Chassis of a round robot vacuum, 1.08 kg loaded; 60,000 a year. Datum: floor under the centre, forward -y, mm. Ground clearance 8.
- Upper shell: Ø290 seam at z 34; six 2.6 screws, radius 128, at 12, 62, 118, 168, 240, 300°, joint z 52
- Swivelling drive, sweeping Ø58, at (0,-90), carrying 5 N; screws (±36,-104), (33,-70), (-38.6,-88), seat z 34
- Brush spindles Ø7 and Ø8.4 at (±100,-44), z 18 to 52
- Rear wheels Ø28x12, pins Ø2.5x31, at (±80,80), z 14; fitted from below
- Suction nozzle 55x10 at (0,-25); scraper 1.5 thick through (±26,-17.2), (±52,-33.4); frame screws (±40,-41), (0,-11)
- Mop posts Ø5.5 at (±57,34), springs Ø7.2
- Fan seats z 30: (-39.7,30.9), (44.8,33), (39.3,82.9), (-31.5,68.7); its duct ends at the rear, at the upper shell's exhaust slots, which rise from the seam over a width of 52
- Cell Ø18.4x69 along y at (-45.3,88.5)
- Charge board screws (-132.5,±11.5), z 18; plug 10.6x8.5 enters at -x, z 20.8
- Drop sensors 5.8x10.2, radius 129, at 55, 125, 229, 270, 311°

So many seats in one plan call for a single moulding, and ABS takes the snaps and the tapping screws. Walls are 2 mm. A sprue in the middle of the underside fills the sides and rear of the rim evenly. The front fills last: round the scraper's slot and the drive's well the melt runs some 185 mm, against 145, and meets in a weld line. Only the charging port needs a slide.

The drive's well is part of the floor. Ribs run from its two front screw posts to the nearest shell columns, so that the front load reaches the wall. The six columns are hollow from below, 5.8 mm wide, for screw and driver.

Each brush tower bears its spindle on two 3 mm lands at its ends, as far apart as the height allows; between them the spindle runs clear. The rear wheels' pins push up into slots, where square barbs reach past the pins' centres and hold them. The tall drive and fan posts are cored from below, to keep their walls thin.

A lip 2 mm high backs the seam, except for 55 mm at the exhaust, and shallow sockets on the six columns centre the upper shell.

CAD program (CadQuery, mm):

```python
"""Lower shell."""

import math
import cadquery as cq

WALL, THIN, RIB = 2, 1.6, 1.2  # shells; inner mouldings; ribs
DRAFT, FINE_DRAFT = 1, 0.6  # walls; ribs, bosses and catches
BOSS_D, PILOT_D, PILOT_L, CLEAR_D = 5.5, 2.08, 8.5, 2.9  # for tapping screws 2.6
SMALL_BOSS_D = 5
SMALL_PILOT_D = 1.75
RUNNING = 0.2
LEAD_IN = 0.3
BODY_R, HEIGHT = 145, 69
FLOOR_Z, SEAM_Z = 8, 34
FLOOR_TOP = FLOOR_Z + WALL
BOTTOM_EDGE_R = 8
LOWER_TAPER = 6
SEAM_BEVEL = 0.3
LIP_R = 143.65
LIP_H = 2
LIP_T = 1
COLUMN_R, COLUMN_ANGLES = 128, (12, 62, 118, 168, 240, 300)  # shell screws
COLUMN_Z, COLUMN_BORE, COLUMN_SOCKET = 52, 5.8, 1
WALL_RIB_ANGLES = (27, 45, 76, 104, 135, 153, 195, 212, 252, 288, 328, 345, 0)
EXHAUST_SLOTS = 9
EXHAUST_PITCH = 6
VENTS, VENT_PITCH, VENT_SIZE, VENT_Y = 4, 9, (4, 8), 128  # in the floor at the rear
PORT_SIZE, PORT_Z = (12.5, 9.5), 20.8  # takes the largest body of a micro-USB B plug, 10.6 x 8.5
ARM_T, BARB_RAMP, BARB_LAND, BARB_NOSE = 1.2, 1.1, 0.5, 1.8  # lengths along the arm: the ramp that lets go, the crest, the lead-in
TURRET_Y, WELL_D, PLATE_Z = -90, 62, 34
GEARBOX_MOUNTS = ((-36, -14), (36, -14), (33, 20), (-38.6, 2))
BRUSH_X, BRUSH_Y, BRUSH_R = 100, -44, 48
RECESS_D, RECESS_Z, TOWER_Z = 50, 18, 52.3
SPINDLE_D = (7, 8.4)
LAND, LAND_TAPER = 3, 0.035  # length and draft of a journal
IDLER_X = 80
IDLER_Y = 80
IDLER_D = 28
IDLER_PIN_D, IDLER_PIN_L, POCKET_SIZE, POCKET_Z = 2.5, 31, (15, 32), 29.5
PIN_CATCH_X, PIN_CATCH_W, PIN_CATCH_L, PIN_CATCH_Z = 13.7, 3, 13, 25.7  # an arm hangs beside each end of a pin
PIN_BARB, PIN_BARB_NOSE = 1.6, 3  # its square barb reaches past the pin's centre
SLOT_Y = -25
SLOT_SIZE = (52, 7)
SLOT_R = 3
MOUTH_T = 1.5
SCRAPER_Y = -17.2
SCRAPER_SWEEP = 32
FRAME_Z, FRAME_SCREWS = (14.5, 16), ((-40, -41), (40, -41), (0, -11))
CLOTH_Y = 34
MOP_X = 57
MOP_GUIDE_Z = (17, 23)
MOP_PLAY = 0.5
SPRING_D = 7.2
FAN_Y = 45
FAN_TURN = 15.5
FAN_Z = 30
FAN_SCREWS = ((-42, -3), (40, -23.5), (48, 26), (-24, 31.2))
CELL_D, CELL_L, CELL_AT, CELL_Z = 18.4, 69, (-45.3, 88.5), 19.7  # an 18650 with its protection; beside the duct, so that it lifts straight out
STRAP_X = 7.5
STRAP_SPAN = 29
SADDLES = (-28, 31)
SENSOR_R, SENSOR_SIZE = 129, (5.8, 10.2, 7)  # TCRT5000
SENSOR_ANGLES = {"right": 229, "middle": 270, "left": 311, "right rear": 125, "left rear": 55}  # three round the turret, and one behind each idler
SENSOR_CATCH_L = SENSOR_SIZE[2] + 0.2
CHARGER_X, CHARGER_Z, CHARGER_SIZE, CHARGER_SCREWS = -124.5, 18, (31, 32), ((-8, -11.5), (-8, 11.5))
WIRE_Z = 15
WIRE_GUIDES = ((-65.5, -35), (65.5, -35), (-72, 24), (72, 24))  # pairs of posts between which the leads run


def tan(degrees):
    return math.tan(math.radians(degrees))


def pos(x=0, y=0, z=0, turn=0):
    """A place, turned about z."""
    return cq.Location((x, y, z), (0, 0, 1), turn)


def placed(tool, places):
    """A copy of a solid at each place."""
    return cq.Workplane(obj=cq.Compound.makeCompound([tool.val().moved(place) for place in places]))


def block(size, z0, z1, at=(0, 0), r=0, grow=0, draft=DRAFT):
    """A rectangle at height z0, larger all round by grow, extruded up or down to z1 and narrowing by its draft."""
    prism = cq.Workplane("XY").rect(size[0] + 2 * grow, size[1] + 2 * grow).extrude(abs(z1 - z0), taper=draft)
    if r:
        prism = prism.edges("|Z").fillet(r + grow)
    if z1 < z0:
        prism = prism.mirror("XY")
    return prism.translate((at[0], at[1], z0))


def peg(d, z0, z1, draft=0):
    """A boss or a hole of diameter d at z0, which narrows toward z1 by its draft."""
    base, way, length = cq.Vector(0, 0, z0), cq.Vector(0, 0, z1 - z0), abs(z1 - z0)
    if draft:
        return cq.Workplane(obj=cq.Solid.makeCone(d / 2, d / 2 - length * tan(draft), length, base, way))
    return cq.Workplane(obj=cq.Solid.makeCylinder(d / 2, length, base, way))


def turned(*points):
    """A solid of revolution about z through points (r, z)."""
    return cq.Workplane("XZ").polyline(points).close().revolve(360, (0, 0, 0), (0, 1, 0))


def bore(d, mouth, end, draft=0):
    """A hole with a lead-in at its mouth."""
    way = math.copysign(LEAD_IN, end - mouth)
    return turned((0, mouth), (d / 2 + LEAD_IN, mouth), (d / 2, mouth + way), (d / 2 - abs(end - mouth) * tan(draft), end), (0, end))


def screw_boss(root, top, floor=None):
    """A boss that rises or hangs from a wall, cored down to it or to a floor of its own."""
    return peg(BOSS_D, top, root, draft=-FINE_DRAFT).cut(bore(PILOT_D, top, floor or root, draft=FINE_DRAFT))


def post_core(top):
    """Cores a tall post on the floor from below."""
    return peg(3.4, FLOOR_Z, top - PILOT_L - WALL, draft=DRAFT)


def rib(a, b, z0, z1):
    """A rib that stands between two places."""
    dx, dy = b[0] - a[0], b[1] - a[1]
    length = math.hypot(dx, dy)
    return placed(block((length, RIB + 0.3), z0, z1, (length / 2, 0), draft=FINE_DRAFT),
                  [pos(a[0], a[1], turn=math.degrees(math.atan2(dy, dx)))])


def catch(length, width, barb, thick=ARM_T, ramp=BARB_RAMP, nose=BARB_NOSE):
    """A snap arm that rises from z = 0. Its barb points to +x and begins at z = length: with a ramp a pull frees it, with none it stays."""
    lean, land = tan(FINE_DRAFT), length + ramp + BARB_LAND
    crest, tip = length * lean + barb, land + nose
    side = [(-thick, 0), (0, 0), (length * lean, length), (crest, length + ramp), (crest, land), (length * lean - 0.2, tip), (tip * lean - thick, tip)]
    arm = cq.Workplane("XZ").polyline(side).close().extrude(width, both=True)
    return arm.intersect(block((8, width), 0, tip + 1, draft=FINE_DRAFT))


def hanging(x, y, z, heading):
    """The place of a catch that hangs from height z, with its barb toward heading."""
    return pos(x, y, z, heading) * cq.Location((0, 0, 0), (1, 0, 0), 180)


TURRET = pos(0, TURRET_Y)
GEARBOX_POSTS = [TURRET * pos(x, y, turn=math.degrees(math.atan2(y, x))) for x, y in GEARBOX_MOUNTS]
FAN = pos(0, FAN_Y, turn=FAN_TURN)
BRUSHES = [pos(-BRUSH_X, BRUSH_Y), pos(BRUSH_X, BRUSH_Y)]
IDLERS = [pos(-IDLER_X, IDLER_Y), pos(IDLER_X, IDLER_Y)]
PIN_ENDS = [at * pos(turn=turn) for at in IDLERS for turn in (0, 180)]
PIN_CATCH_Y = IDLER_PIN_D / 2 + 0.15
PIN_CATCH = hanging(PIN_CATCH_X, PIN_CATCH_Y, PIN_CATCH_Z, -90)
SENSORS = [pos(turn=a) * pos(SENSOR_R, 0) for a in SENSOR_ANGLES.values()]
MOP_POSTS = [pos(side * MOP_X, CLOTH_Y) for side in (-1, 1)]
COLUMNS = [pos(turn=a) * pos(COLUMN_R, 0) for a in COLUMN_ANGLES]
CELL = pos(*CELL_AT, turn=90)
STRAP_SCREWS = [(STRAP_X, side * STRAP_SPAN / 2) for side in (-1, 1)]


def lower_skin(inset=0):
    """The solid within the lower shell's outer face, or within a face that lies inset inside it."""
    top, bottom = SEAM_Z - SEAM_BEVEL, FLOOR_Z + inset
    r = BODY_R - inset
    skin = turned((0, bottom), (r - (top - bottom) * tan(LOWER_TAPER), bottom), (r, top), (r, top + 5), (0, top + 5))
    return skin.faces("<Z").edges("%CIRCLE").fillet(BOTTOM_EDGE_R - inset)


def scraper_groove(thick):
    """Straight behind the slot, with a wing to each brush."""
    root, tip = SLOT_SIZE[0] / 2, BRUSH_X - BRUSH_R
    ahead = SCRAPER_Y - (tip - root) * tan(SCRAPER_SWEEP)
    sweep, bend = math.radians(SCRAPER_SWEEP), 8 * tan(SCRAPER_SWEEP / 2)  # the bends have a radius of 8
    inner, outer, bend_y = root - bend, root + bend * math.cos(sweep), SCRAPER_Y - bend * math.sin(sweep)
    return (
        cq.Workplane("XY", origin=(0, 0, FLOOR_Z))
        .moveTo(-tip, ahead)
        .lineTo(-outer, bend_y)
        .tangentArcPoint((-inner, SCRAPER_Y), relative=False)
        .lineTo(inner, SCRAPER_Y)
        .tangentArcPoint((outer, bend_y), relative=False)
        .lineTo(tip, ahead)
        .wire()
        .offset2D(thick / 2)
        .extrude(WALL)
    )


def idler_pocket(grow):
    pocket = block(POCKET_SIZE, FLOOR_Z, POCKET_Z + grow, grow=grow)
    return pocket.faces(">Z").edges("|X").fillet(13 + grow)


def pin_seat():
    """The slot in a pocket's side walls; the idler's pin bears on its round end."""
    z, half = IDLER_D / 2 - 0.03, IDLER_PIN_D / 2 + 0.03
    return (
        cq.Workplane("YZ")
        .moveTo(-half - 0.3, FLOOR_Z)
        .lineTo(half + 0.3, FLOOR_Z)
        .lineTo(half, z)
        .threePointArc((0, z + half), (-half, z))
        .close()
        .extrude(POCKET_SIZE[0] / 2 + WALL + 0.5, both=True)
    )


def pin_window(top=FLOOR_TOP):
    """In the floor under one end of an idler's pin and its catch."""
    start, end = POCKET_SIZE[0] / 2 + WALL, IDLER_PIN_L / 2 + 0.3
    return block((end - start, 7.8), FLOOR_Z, top, ((start + end) / 2, 1.9), draft=FINE_DRAFT)


def sensor_window(top=FLOOR_TOP):
    return block((4, SENSOR_SIZE[1] + 0.4 + 2 * WALL * tan(FINE_DRAFT)), FLOOR_Z, top, draft=FINE_DRAFT)


def charge_port(depth=8):
    return cq.Workplane("YZ", origin=(-BODY_R + 5, 0, PORT_Z)).rect(*PORT_SIZE).extrude(-depth).edges("|X").fillet(1.5)


rim, top = SEAM_Z - SEAM_BEVEL, SEAM_Z + LIP_H
shell = (
    lower_skin()
    .cut(lower_skin(WALL).intersect(peg(2 * (LIP_R - LIP_T + 0.1), top + 5, FLOOR_Z, draft=DRAFT)))
    .cut(turned((BODY_R, rim), (BODY_R - SEAM_BEVEL, SEAM_Z), (LIP_R, SEAM_Z), (LIP_R - 0.02, top - 0.6), (LIP_R - LEAD_IN, top),
                (BODY_R - 5, top), (BODY_R - 5, HEIGHT), (BODY_R + 1, HEIGHT), (BODY_R + 1, rim)))
    .cut(block((EXHAUST_SLOTS * EXHAUST_PITCH + 1, 10), SEAM_Z + LIP_H, SEAM_Z, (0, BODY_R - 2)))
)

# ribs on the wall, and those that tie the screw columns to it
wall_rib = block((10, RIB + 0.4), FLOOR_Z, SEAM_Z - 1, (BODY_R - 1, 0), draft=FINE_DRAFT)
column_rib = block((20, RIB + 0.4), FLOOR_Z, SEAM_Z - 1, (COLUMN_R + 12, 0), draft=FINE_DRAFT)
for tool, angles in ((wall_rib, WALL_RIB_ANGLES), (column_rib, COLUMN_ANGLES)):
    shell = shell.union(placed(tool, [pos(turn=a) for a in angles]).intersect(lower_skin(WALL / 2)))
for (x, y), column in zip(GEARBOX_MOUNTS, COLUMNS[-2:]):  # carry the turret's load to the shell
    shell = shell.union(rib((x, TURRET_Y + y), column.toTuple()[0], FLOOR_TOP, SEAM_Z - 8))
shell = (
    shell.union(placed(peg(COLUMN_BORE + 2 * THIN, COLUMN_Z + COLUMN_SOCKET, FLOOR_TOP, draft=-FINE_DRAFT), COLUMNS))
    .cut(placed(peg(COLUMN_BORE, COLUMN_Z - WALL, FLOOR_Z, draft=-FINE_DRAFT), COLUMNS))
    .cut(placed(peg(CLEAR_D, COLUMN_Z - WALL, COLUMN_Z), COLUMNS))
    .cut(placed(bore(BOSS_D + 0.5, COLUMN_Z + COLUMN_SOCKET, COLUMN_Z), COLUMNS))  # the socket that locates the upper shell's boss
)

# turret well, and the posts of the gearbox with their ties
tie = block((4.6, RIB + 0.2), FLOOR_TOP, PLATE_Z - 3, (-4.2, 0), draft=FINE_DRAFT)
shell = (
    shell.union(placed(peg(WELL_D + 2 * WALL, PLATE_Z, FLOOR_TOP, draft=-DRAFT), [TURRET]))
    .union(placed(tie, GEARBOX_POSTS))
    .cut(placed(peg(WELL_D, PLATE_Z, FLOOR_Z, draft=-DRAFT), [TURRET]))
    .union(placed(screw_boss(FLOOR_TOP, PLATE_Z, PLATE_Z - PILOT_L), GEARBOX_POSTS))
    .cut(placed(post_core(PLATE_Z), GEARBOX_POSTS))
)

# brush recesses, with a tower whose two ends are the spindle's bearings
lower, upper = ((d + RUNNING) / 2 for d in SPINDLE_D)
bearings = turned((0, RECESS_Z), (lower - LAND_TAPER, RECESS_Z), (lower, RECESS_Z + LAND), (upper - 0.35, RECESS_Z + LAND + 1),
                  (upper - LAND_TAPER, TOWER_Z - LAND), (upper, TOWER_Z - LEAD_IN), (upper + LEAD_IN, TOWER_Z), (0, TOWER_Z))
shell = (
    shell.union(placed(peg(RECESS_D + 2 * WALL, FLOOR_TOP, RECESS_Z + WALL, draft=3), BRUSHES))
    .union(placed(peg(2 * (upper + THIN), TOWER_Z, RECESS_Z + WALL, draft=-FINE_DRAFT), BRUSHES))
    .cut(placed(peg(RECESS_D, FLOOR_Z, RECESS_Z, draft=3), BRUSHES))
    .cut(placed(bearings, BRUSHES))
)

# idler pockets
middle = (PIN_CATCH_X + PIN_CATCH_W / 2 - 3.7, PIN_CATCH_Y + WALL / 2)
bracket = block((7.4, WALL), FLOOR_TOP, PIN_CATCH_Z + 2 * WALL, middle, grow=(PIN_CATCH_Z - FLOOR_TOP) * tan(FINE_DRAFT), draft=FINE_DRAFT)
pin_arm = catch(PIN_CATCH_L, PIN_CATCH_W, PIN_BARB, THIN, 0, PIN_BARB_NOSE)
pin_stop = block((RIB + 0.2, 3), FLOOR_TOP, IDLER_D / 2 + 2, (IDLER_PIN_L / 2 + 1.05, -0.4), draft=FINE_DRAFT)
shell = (
    shell.union(placed(idler_pocket(WALL), IDLERS))
    .union(placed(bracket, PIN_ENDS))  # a catch on a bracket, and a stop for the pin's end
    .cut(placed(pin_window(PIN_CATCH_Z), PIN_ENDS))
    .union(placed(pin_arm, [end * PIN_CATCH for end in PIN_ENDS]))
    .union(placed(pin_stop, PIN_ENDS))
    .cut(placed(idler_pocket(0), IDLERS))
    .cut(placed(pin_seat(), IDLERS))
)

# suction mouth
frame_posts = [pos(x, y) for x, y in FRAME_SCREWS]
shell = (
    shell.cut(block(SLOT_SIZE, FLOOR_Z, FLOOR_TOP, (0, SLOT_Y), SLOT_R, grow=MOUTH_T + 0.2, draft=0))
    .cut(scraper_groove(MOUTH_T + 0.5))
    .union(placed(peg(SMALL_BOSS_D, FRAME_Z[0], FLOOR_TOP, draft=-FINE_DRAFT), frame_posts))
    .cut(placed(bore(SMALL_PILOT_D, FRAME_Z[0], FLOOR_Z + 1), frame_posts))
)

# towers of the mop: a pocket for the spring, and over it the guide of the plate's post
(seat, top), pocket, guide = MOP_GUIDE_Z, SPRING_D + 1, BOSS_D + MOP_PLAY
shell = (
    shell.union(placed(peg(pocket + 2 * THIN, seat + THIN, FLOOR_TOP, draft=-DRAFT), MOP_POSTS))
    .union(placed(peg(guide + 2 * THIN, top, seat + THIN, draft=-FINE_DRAFT), MOP_POSTS))
    .cut(placed(peg(pocket, seat, FLOOR_Z, draft=-DRAFT), MOP_POSTS))
    .cut(placed(peg(guide, top, seat, draft=-FINE_DRAFT), MOP_POSTS))
)

# posts of the fan
fan_posts = [FAN * pos(x, y) for x, y in FAN_SCREWS]
shell = (
    shell.union(placed(screw_boss(FLOOR_TOP, FAN_Z, FAN_Z - PILOT_L), fan_posts))
    .cut(placed(post_core(FAN_Z), fan_posts))
)

# cell cradle: three saddles, two end stops and the strap's posts
cell = cq.Workplane("YZ", origin=(0, 0, CELL_Z)).circle(CELL_D / 2).extrude(CELL_L / 2, both=True)
saddle = block((RIB + 0.2, CELL_D + 3), FLOOR_TOP, CELL_Z - 3, draft=FINE_DRAFT).cut(cell)
end_stop = block((THIN, 12), FLOOR_TOP, CELL_Z - 3, draft=FINE_DRAFT)
shell = (
    shell.union(placed(saddle, [CELL * pos(x, 0) for x in (STRAP_X, *SADDLES)]))
    .union(placed(end_stop, [CELL * pos(side * (CELL_L + THIN + 0.5) / 2, 0) for side in (-1, 1)]))
    .union(placed(screw_boss(FLOOR_TOP, CELL_Z), [CELL * pos(x, y) for x, y in STRAP_SCREWS]))
)

# vents
vents = [pos((i - (VENTS - 1) / 2) * VENT_PITCH, VENT_Y) for i in range(VENTS)]
shell = shell.cut(placed(block(VENT_SIZE, FLOOR_Z, FLOOR_TOP, r=1, draft=0), vents))

# charge board and its port
shell = (
    shell.union(block((RIB + 0.2, 5), FLOOR_TOP, CHARGER_Z, (CHARGER_X + CHARGER_SIZE[0] / 2 - 1.5, 0), draft=FINE_DRAFT))
    .union(placed(screw_boss(FLOOR_TOP, CHARGER_Z), [pos(CHARGER_X + x, y) for x, y in CHARGER_SCREWS]))
    .cut(charge_port())
)

# each drop sensor looks through a window, between two fences and two catches
fence = block((RIB, 9), FLOOR_TOP, FLOOR_TOP + 3)
arm = catch(SENSOR_CATCH_L, 3.6, 0.7, 1.1, ramp=0)
shell = shell.cut(placed(sensor_window(), SENSORS))
for side in (-1, 1):
    shell = (
        shell.union(placed(fence, [at * pos(side * (SENSOR_SIZE[0] + RIB + 0.2) / 2, 0) for at in SENSORS]))
        .union(placed(arm, [at * pos(0, side * (SENSOR_SIZE[1] / 2 + 0.2), FLOOR_TOP, -side * 90) for at in SENSORS]))
    )

wire_posts = [pos(x + side * 4.5, y) for x, y in WIRE_GUIDES for side in (-1, 1)]
shell = shell.union(placed(block((RIB + 0.2, 5), FLOOR_TOP, WIRE_Z + 3, draft=FINE_DRAFT), wire_posts))

result = shell
```
